To tension a track, a mechanic reaches a screw inside the track frame through an opening in its upper outer corner. Design the cover for that opening.

Datum: the frame's middle plane for y, the opening's middle for x, the ground for z. The frame is 5 mm plate with its top at z 265 and its side at y 67, joined by an outside radius of 15. The opening is 168 long. It runs from y 11 across the top and down the side to z 176, with the two lower corners cut off at 20 x 20. At each end of it a tab 8 thick is welded to the inner face of the frame's side and reaches into the opening, with an M6 thread at x ±71, z 215.

The track passes overhead, its guide ridges at z 282, and its outer edge is at y 90. Nothing may stick out where the rubber or a doorpost could catch it. Mud and stones fall on it all day. It comes off with the track in place.

With the track 17 mm above, the cover can only come off sideways, so its screws go in the side and none in the top. Two 7 mm holes for M6 sit at x ±71, z 215. Heads and washers end about 15 mm inside the track's edge.

I make it from 5 mm S355, like the frame around it, laser-cut and bent once to the same radius. It then lies flush, and stones find no step to lodge against. It is also stiff enough to hold its shape on two screws.

It is 166 long, with a top leg of 55 and a side 88 deep. That leaves a seam of 1 mm, and of 1.4 along the slanted corners, enough for paint and a bent edge. The lower corners follow the opening's slanted cuts. Mud can pass the seam, so the parts inside must tolerate it.

The model, in CadQuery:

```python
"""Access cover."""

import cadquery as cq

FRAME_T, FRAME_R, FRAME_Y = 5, 10, 67
FRAME_TOP = 265
COVER_L = 166
COVER_LOW = 177
COVER_IN = 12
COVER_SCREW_X, COVER_SCREW_Z = 71, 215

BEND_Y, BEND_Z = FRAME_Y - FRAME_T - FRAME_R, FRAME_TOP - FRAME_T - FRAME_R

# the bent sheet
cover = (
    cq.Workplane("YZ")
    .moveTo(COVER_IN, FRAME_TOP)
    .lineTo(BEND_Y, FRAME_TOP)
    .tangentArcPoint((FRAME_Y, BEND_Z), relative=False)
    .lineTo(FRAME_Y, COVER_LOW)
    .lineTo(FRAME_Y - FRAME_T, COVER_LOW)
    .lineTo(FRAME_Y - FRAME_T, BEND_Z)
    .tangentArcPoint((BEND_Y, FRAME_TOP - FRAME_T), relative=False)
    .lineTo(COVER_IN, FRAME_TOP - FRAME_T)
    .close()
    .extrude(COVER_L / 2, both=True)
)

# the lower corners, cut off and rounded
cover = cover.edges("|Y and <Z").chamfer(20)
cover = cover.edges("|Y").filter(lambda e: e.Center().z < COVER_LOW + 25).fillet(4)

# the screw holes
screws = (
    cq.Workplane("XZ", origin=(0, FRAME_Y, 0))
    .pushPoints([(COVER_SCREW_X, COVER_SCREW_Z), (-COVER_SCREW_X, COVER_SCREW_Z)])
    .circle(3.5)
    .extrude(FRAME_T)
)

result = cover.cut(screws)
```
